Two walls join a pair of wheel drives into a box 248 mm wide and 70 mm high that rocks 5° each way. Datum: the rock axis and the wall's inner face. Drives bring M6 threads at (±117, ±21) and (92, ±21), 6 mm dowel holes at (−117, −29.5) and (92, −29.5), upright slots 6.02 mm wide for 6 mm dowels at (−117, 29.5) and (92, 29.5), and 29.7 mm wide tongues 2.8 mm long at mid-height. A trunnion has a 40 mm seat and a flange 59.8 × 5 mm with four M4 screws on 49 mm. Pads on M4 studs, 12 mm wide, stand on top at ±43; cover screws enter below them. The plate above lies 43 mm up, flat to 41 mm from the middle, then rising 8 mm in 70; the wall must end the rock against it. At worst it stops with 12.8 kN, and a corner bears 4.9 kN and 350 N m. Build 800 a year.

This wall is both a joint and a rock stop. It is milled from C45 plate, 16 mm thick.

For the stop, two lands rise from the top edge between 56 and 70 mm from the middle. Their tops slope so that each lies flat on the plate at 5°. The contact is 14 × 16 mm, so 12.8 kN gives 57 MPa. The lands' curved feet start just outside the pads.

At the corner, 350 N m over dowels 59 mm apart is 6 kN a dowel, and 7.7 kN on the lower one, which alone takes the 4.9 kN because the upper one sits in an upright slot. Reamed holes 7 mm deep and hardened dowels, ISO 8734, 6 × 16 mm, take it without relying on friction. 7.7 kN loads a 6 mm dowel in shear at 272 MPa, which is too much for an unhardened ISO 2338 pin but less than half of what a hardened one bears. Six counterbored M6 screws hold the joint closed. A groove 30 mm wide and 3 mm deep runs right across the inner face in one milling pass and guides the tongues.

The trunnion's flange sinks into a 60 × 5 mm recess, so 11 mm of wall remains for its seat and the four M4 threads. Threads in the upper and lower edges take the pads and the cover.

The model, in CadQuery:

```python
"""End wall. z = 0 is the inner face."""

import math
import cadquery as cq

LEAD = 0.5  # lead-in chamfer of seats, spigots and shaft ends
BREAK = 0.3  # chamfer of small holes
DRILL_POINT = 140
# ISO 4762 screws, with the clearance hole and counterbore
M4_D = 4
M4_PITCH = 0.7
M6_CLEAR = 6.6
M6_SINK_D = 11
M6_SINK = 6.3
REAM_ROOM = 1  # a blind reamed hole is drilled this much deeper
REAM_STOCK = 0.2


def polar(r, angle):
    return (r * math.cos(math.radians(angle)), r * math.sin(math.radians(angle)))


def bolt_circle(d, count, start=0):
    return [polar(d / 2, start + k * 360 / count) for k in range(count)]


BOX_W = 248
BOX_H = 70
WALL_T = 16
GROOVE_W = 30
GROOVE_DEPTH = 3
WALL_SCREW_RISE = 21
SIDE_SCREW_Y = 117
CASE_SCREW_Y = 92
WALL_SCREWS = [(y, s * WALL_SCREW_RISE) for y in (-SIDE_SCREW_Y, CASE_SCREW_Y, SIDE_SCREW_Y) for s in (1, -1)]
WALL_DOWEL_RISE = 29.5  # two dowels take the wheel's moment at each corner of the box: in the gear case at the motor's end, in the side plate at the other
WALL_DOWELS = [(y, s * WALL_DOWEL_RISE) for y in (-SIDE_SCREW_Y, CASE_SCREW_Y) for s in (1, -1)]
WALL_DOWEL_D = 6  # for hardened dowels, ISO 8734 6 x 16: an unhardened one is too weak in shear
WALL_DOWEL_DEPTH = 7
ROCK_RANGE = 5
LAND_Y = (56, 70)  # steel rock stops on the end walls: with the whole payload on one wheel each bears 13 kN, 57 MPa
LAND_R = 6.5
PAD_Y = 43  # pads, which cushion the last degree of the rock, above and cover screws below
EDGE_THREAD_DEPTH = 8
PIVOT_D = 40
FLANGE_D = 60
FLANGE_T = 5
FLANGE_SCREWS = bolt_circle(49, 4, 45)
LUG_W = 82
LUG_RISE = 43
PLATE_W = 222
PLATE_T = 18
PLATE_EDGE_T = 10
PLATE_SLOPE = (PLATE_T - PLATE_EDGE_T) / ((PLATE_W - LUG_W) / 2)


def blind(d, depth, drill_d, drill_depth, lead):
    """A blind hole below z = 0 that ends in its pilot drill's point."""
    point = drill_d / 2 / math.tan(math.radians(DRILL_POINT / 2))
    mouth = [(d / 2 + lead, 0), (d / 2, -lead)] if lead else [(d / 2, 0)]
    profile = [(0, 0), *mouth, (d / 2, -depth), (drill_d / 2, -depth), (drill_d / 2, -drill_depth), (0, -drill_depth - point)]
    return cq.Workplane("XZ").polyline(profile).close().revolve(360, (0, 0, 0), (0, 1, 0))


def tapped(d, pitch, depth):
    """A blind thread, drilled two pitches deeper."""
    return blind(d, depth, d - pitch, depth + 2 * pitch, 0)


def reamed(d, depth):
    return blind(d, depth, d - REAM_STOCK, depth + REAM_ROOM, BREAK)


def land_height(y):
    """Where the top plate's sloping underside lies above the axle at the end of the rock, y from the box's middle."""
    cos, sin = polar(1, ROCK_RANGE)
    return (LUG_RISE + (y * cos - LUG_W / 2) * PLATE_SLOPE - y * sin) / (cos + sin * PLATE_SLOPE)


def wall_outline():
    """A rectangle with two raised lands, each of which lies flat on the top plate at one end of the rock."""
    tops = [(y, land_height(y)) for y in LAND_Y]
    feet, mids = [], []
    for way, (y, z) in zip((-1, 1), tops):
        # each flank is a hollow arc that runs out level at its foot
        sweep = math.acos(1 - (z - BOX_H / 2) / LAND_R)
        foot = y + way * LAND_R * math.sin(sweep)
        feet.append((foot, BOX_H / 2))
        mids.append((foot - way * LAND_R * math.sin(sweep / 2), BOX_H / 2 + LAND_R * (1 - math.cos(sweep / 2))))
    return (
        cq.Workplane("XY")
        .moveTo(0, -BOX_H / 2)
        .lineTo(BOX_W / 2, -BOX_H / 2)
        .lineTo(BOX_W / 2, BOX_H / 2)
        .lineTo(*feet[1])
        .threePointArc(mids[1], tops[1])
        .lineTo(*tops[0])
        .threePointArc(mids[0], feet[0])
        .lineTo(0, BOX_H / 2)
        .mirrorY()
    )


wall = (
    wall_outline()
    .extrude(WALL_T)
    .cut(cq.Workplane("XY").box(BOX_W, GROOVE_W, 2 * GROOVE_DEPTH))
    .cut(cq.Workplane("XY").circle(FLANGE_D / 2).extrude(FLANGE_T))
    .cut(cq.Workplane("XY").circle(PIVOT_D / 2).extrude(WALL_T))
)

# lead-in of the pivot's seat, at the bottom of the flange's recess
wall = wall.edges(
    cq.selectors.BoxSelector(
        (-PIVOT_D / 2 - 1, -PIVOT_D / 2 - 1, FLANGE_T - 0.1),
        (PIVOT_D / 2 + 1, PIVOT_D / 2 + 1, FLANGE_T + 0.1),
        boundingbox=True,
    )
).chamfer(LEAD)

wall = (
    wall.faces(">Z")
    .workplane(origin=(0, 0, WALL_T))
    .pushPoints(FLANGE_SCREWS)
    .hole(M4_D)
    .pushPoints(WALL_SCREWS)
    .cboreHole(M6_CLEAR, M6_SINK_D, M6_SINK)
)

for x, y in WALL_DOWELS:
    dowel_hole = reamed(WALL_DOWEL_D, WALL_DOWEL_DEPTH).rotate((0, 0, 0), (1, 0, 0), 180)
    wall = wall.cut(dowel_hole.translate((x, y, 0)))

for up in (1, -1):
    edge_hole = tapped(M4_D, M4_PITCH, EDGE_THREAD_DEPTH).rotate((0, 0, 0), (1, 0, 0), -90 * up)
    for s in (1, -1):
        wall = wall.cut(edge_hole.translate((s * PAD_Y, up * BOX_H / 2, WALL_T / 2)))

result = wall
```
